At the top of a gantry's moving arm, a belt turns back over a pulley. Design the piece that holds this pulley and lets us tension the belt.

Datum: the centre of the arm's top end, 30 mm square. It has an M8 thread in the middle and a 4.2 mm hole 11.6 mm to the side and 11.6 behind.

The pulley is 15 mm wide and 42 across; its axis runs front to back, 36 mm up, and must move 2.5 mm either way. The axle is 10.4 mm thick in front and 8 behind. It has M4 cross threads 11.5 mm before and behind the centre, and a clamping nut at the rear.

A rubber bumper with a 6.8 mm stem hangs 31.5 mm behind the centre and takes 100 N. A hood, 60 mm high inside, seats on a front face 15 mm ahead, with an M5 screw 15 mm up.

The belt pulls down with up to about 160 N. Twenty a year.

The pulley needs support on both sides, so two walls, 7 mm thick and 16 apart, rise from an 8 mm base. Their outsides match the arm's 30 mm, which also puts the front face where the hood needs it.

Each wall has an upright slot for the axle: 10.5 mm wide in front and 8.1 behind, 0.1 over the axle. Both are milled from the front in one set-up, so they line up. M4 screws through the tops of the walls draw the axle upward. At 48 mm the walls leave room for the screw heads under the hood.

One M8 screw alone would let the fork twist, so a dowel in the arm's corner hole fixes its angle.

The base runs on behind as a lug for the bumper. There, 100 N × 16.5 mm over a section of 30 x 8 gives 5 MPa.

All this comes from one block of 6061 in three set-ups.

The part in build123d (millimetres):

```python
"""Pulley fork. Stands on the arm's top end; two screws draw the return axle up its slots and so tension the belt, and a knurled nut locks it"""

from build123d import *

CELL = 30
CORNER_HOLE_AT = 11.6
BEAM_Y = 25
BEAM_FRONT = BEAM_Y - CELL / 2
BLOCK_TOP = 13
LEAD_IN = 0.4
BODY_WEB = 7
BODY_Y = BEAM_FRONT - BLOCK_TOP  # where the gantry's carriage sits on its guide blocks, measured in the whole gantry
ARM_Y = BODY_Y - BODY_WEB - BLOCK_TOP - CELL / 2  # middle of the arm, and the belt's plane
FORK_BASE, FORK_H, FORK_GAP, FORK_WALL = 8, 48, 16, 7
FORK_OUT = FORK_GAP / 2 + FORK_WALL
RETURN_Z, TAKE_UP = 36, 2.5  # the return axle moves TAKE_UP each way
FRONT_SLOT_W, REAR_SLOT_W = 10.5, 8.1
TENSION_Y = FORK_GAP / 2 + FORK_WALL / 2
HOOD_SCREW_Z = 15
LUG_Y = 42
LUG_R = 3
BUFFER_Y = BODY_Y - BODY_WEB / 2 - ARM_Y
DOWEL_HOLE_D = 3.98
DOWEL_HOLE_DEEP = 6
STEM_D = 6.8
CLEAR = {3: 3.4, 4: 4.5, 5: 5.5, 6: 6.6, 8: 8.5}
ON = (Align.CENTER, Align.CENTER, Align.MIN)
SIDES = (-1, 1)
DOWEL_AT = (CORNER_HOLE_AT, CORNER_HOLE_AT)

with BuildPart() as fork:
    with BuildSketch() as plan:
        with Locations((0, (LUG_Y - FORK_OUT) / 2)):
            Rectangle(CELL, LUG_Y + FORK_OUT)
        fillet(plan.vertices().group_by(Axis.Y)[-1], LUG_R)
    extrude(amount=FORK_BASE)
    with Locations(*[(0, s * TENSION_Y) for s in SIDES]):
        Box(CELL, FORK_WALL, FORK_H, align=ON)
    chamfer(fork.edges().filter_by(Axis.X).group_by(Axis.Z)[-1].sort_by(Axis.Y)[1:3], LEAD_IN)
    for width, depth in ((FRONT_SLOT_W, FORK_OUT), (REAR_SLOT_W, -FORK_OUT)):
        with BuildSketch(Plane.XZ):
            with Locations((0, RETURN_Z)):
                SlotCenterToCenter(2 * TAKE_UP, width, rotation=90)
        extrude(amount=depth, mode=Mode.SUBTRACT)
    with Locations(*[(0, s * TENSION_Y, FORK_H) for s in SIDES]):
        Hole(CLEAR[4] / 2, FORK_H - RETURN_Z)
    with Locations((0, 0, FORK_BASE)):
        Hole(CLEAR[8] / 2, FORK_BASE)
    with Locations((0, BUFFER_Y)):
        Hole(STEM_D / 2)
    with Locations(Location(DOWEL_AT, (180, 0, 0))):
        CounterSinkHole(DOWEL_HOLE_D / 2, DOWEL_HOLE_D / 2 + LEAD_IN, DOWEL_HOLE_DEEP, counter_sink_angle=90)
    with Locations(Plane.XZ.offset(FORK_OUT)), Locations((0, HOOD_SCREW_Z)):
        Hole(5 / 2, FORK_WALL)

result = fork.part
```
